Temperature knob for a heated rubber extruder gun. Heights are from the top face of its control box.

The thermostat's spindle is 6 across with a flat that leaves 4.6, and ends at 10.8. It turns 270° between its own stops, from 40 to 120 °C. Two screw heads, 8 across and 3.1 high, stand 14 either side of the spindle, and the knob has to turn over them. An index line on the box runs from 22 to 27 from the spindle's centre and must stay visible. Seen from above with the spindle at its 40 °C stop, the line lies 70° clockwise from the way the flat faces; turning the spindle clockwise raises the heat. A lamp's rim begins 26 away.

Operators wear gloves and set the heat to the nearest 5 °C. The gun shakes and gets dropped on its balancer, so the knob mustn't work off, yet a fitter must be able to remove it. The box is up to about 60 °C. Annual quantity 1,200.

Turning over two screw heads asks for a hollow cap. It is 41 across, just inside the index line, and 12 high for a gloved hand. The 2 mm rim clears the heads, and its walls are drafted so a plain two-plate mould can make it in PA6-GF30.

The socket is D-shaped, so the scale can go on only one way round. It is 8.8 deep and lands on the spindle's end, which holds the rim 1 mm off the box.

Seventeen sunk marks, one each 5 °C, spread over the 270°; those at the tens are longer. Raised marks would wear off. With marks alone an operator can't tell 70 from 80 °C without counting from a stop, so 40, 60, 80, 100 and 120 stand inside their marks, 3 high and sunk 0.4. Their feet are toward the rim: the index line lies on the operator's side of the knob, so the figure next to it reads nearly upright.

An M3 set screw presses on the spindle's flat and keeps the knob on. A boss beside the socket gives it over 4 mm of thread, and a 3.4 hole through the rim lets the key in. Both holes are drilled after moulding, which saves a slide in the tool.

The part in CadQuery (millimetres):

```python
"""Dial. Its origin is on the spindle's axis, level with the rim's lower edge, 1 above the box."""

import math

import cadquery as cq

SHEET = 1.21
DIAL_D = 41
DIAL_H = 12
DIAL_GAP = 1
DIAL_TURN = 270
DIAL_TICKS = 17
DIAL_WALL = 2
FIRST_TICK = 20
FIGURE_AT = 11.7  # from the spindle's axis to the middle of a figure
FIGURE_H = 3
FIGURE_LINE = 0.5
DIGITS = {  # each is one line, drawn on a grid 1 wide and 2 high
    "0": [(0, 0), (0, 2), (1, 2), (1, 0), (0, 0)],
    "1": [(1, 0), (1, 2)],
    "2": [(0, 2), (1, 2), (1, 1), (0, 1), (0, 0), (1, 0)],
    "4": [(0, 2), (0, 1), (1, 1), (1, 2), (1, 0)],
    "6": [(1, 2), (0, 2), (0, 0), (1, 0), (1, 1), (0, 1)],
    "8": [(0, 1), (0, 2), (1, 2), (1, 0), (0, 0), (0, 1), (1, 1)],
}
DIAL_PLAY = 0.13
DIAL_BOSS_W = 7
DIAL_BOSS_R = 6.1
DIAL_SCREW_Z = 5.5
STAT_SPINDLE_D = 6
STAT_FLAT = 4.6
STAT_SPINDLE_L = 12


def make_dial_moulding():
    outer = DIAL_D / 2
    dial = (
        cq.Workplane("XZ")
        .polyline([
            (outer, 0),
            (outer - 0.4, DIAL_H),
            (0, DIAL_H),
            (0, 1),
            (4.5, 1),
            (4.7, DIAL_H - DIAL_WALL),
            (outer - 0.4 - DIAL_WALL, DIAL_H - DIAL_WALL),
            (outer - DIAL_WALL, 0),
        ])
        .close()
        .revolve(360, (0, 0, 0), (0, 1, 0))
        .edges(">>Z[-2]").fillet(0.6)
        .faces(">Z").edges().fillet(1.2)
    )

    # boss for the set screw
    boss_h = DIAL_H - DIAL_WALL - 1.5
    draft = boss_h * math.tan(math.radians(1))
    boss = (
        cq.Workplane("XY", origin=(0, 0, DIAL_H - DIAL_WALL))
        .center(0, DIAL_BOSS_R / 2)
        .rect(DIAL_BOSS_W + 0.3, DIAL_BOSS_R)
        .workplane(offset=-boss_h)
        .rect(DIAL_BOSS_W + 0.3 - 2 * draft, DIAL_BOSS_R - 2 * draft)
        .loft(ruled=True)
    )
    dial = dial.union(boss)

    # socket for the flatted spindle
    r = STAT_SPINDLE_D / 2 + DIAL_PLAY
    flat = STAT_FLAT + DIAL_PLAY - STAT_SPINDLE_D / 2
    half = math.sqrt(r**2 - flat**2)
    socket = (
        cq.Workplane("XY")
        .moveTo(-half, flat)
        .threePointArc((0, -r), (half, flat))
        .close()
        .extrude(STAT_SPINDLE_L - SHEET - DIAL_GAP, taper=0.52)
    )
    dial = dial.cut(socket)

    # a tick each 5 C from 40 to 120, long at the tens
    step = DIAL_TURN / (DIAL_TICKS - 1)
    for k, length in ((0, 4.5), (1, 2.5)):
        ticks = (
            cq.Workplane("XY", origin=(0, 0, DIAL_H))
            .polarArray(
                outer - 2 - length / 2,
                FIRST_TICK + k * step,
                DIAL_TURN - 2 * k * step,
                (DIAL_TICKS + 1) // 2 - k,
            )
            .rect(length, 1)
            .extrude(-0.4)
        )
        dial = dial.cut(ticks)

    # 40, 60, 80, 100 and 120 inside their marks, with their feet to the rim
    pitch = (FIGURE_H - FIGURE_LINE) / 2
    for k in range(0, DIAL_TICKS, 4):
        text = str(40 + 5 * k)
        middle = 1.5 * (len(text) - 1)  # the 1 leaves its left half empty
        figures = cq.Workplane("XY", origin=(0, -FIGURE_AT, DIAL_H))
        for place, digit in enumerate(text):
            line = DIGITS[digit]
            for (x1, y1), (x2, y2) in zip(line, line[1:]):
                x = ((x1 + x2) / 2 + 2 * place - middle) * pitch
                y = ((y1 + y2) / 2 - 1) * pitch
                figures = (
                    figures.pushPoints([(x, y)])
                    .rect(abs(x2 - x1) * pitch + FIGURE_LINE, abs(y2 - y1) * pitch + FIGURE_LINE)
                    .extrude(-0.4)
                )
        dial = dial.cut(figures.rotate((0, 0, 0), (0, 0, 1), FIRST_TICK + k * step + 90))
    return dial


screw = (
    cq.Workplane("XZ", origin=(0, 0, DIAL_SCREW_Z))
    .circle(3 / 2)  # M3
    .extrude(-DIAL_BOSS_R)
)
way_in = (
    cq.Workplane("XZ", origin=(0, DIAL_BOSS_R, DIAL_SCREW_Z))
    .circle(3.4 / 2)  # the way in through the rim
    .extrude(-DIAL_D)
)

result = make_dial_moulding().cut(screw).cut(way_in)
```
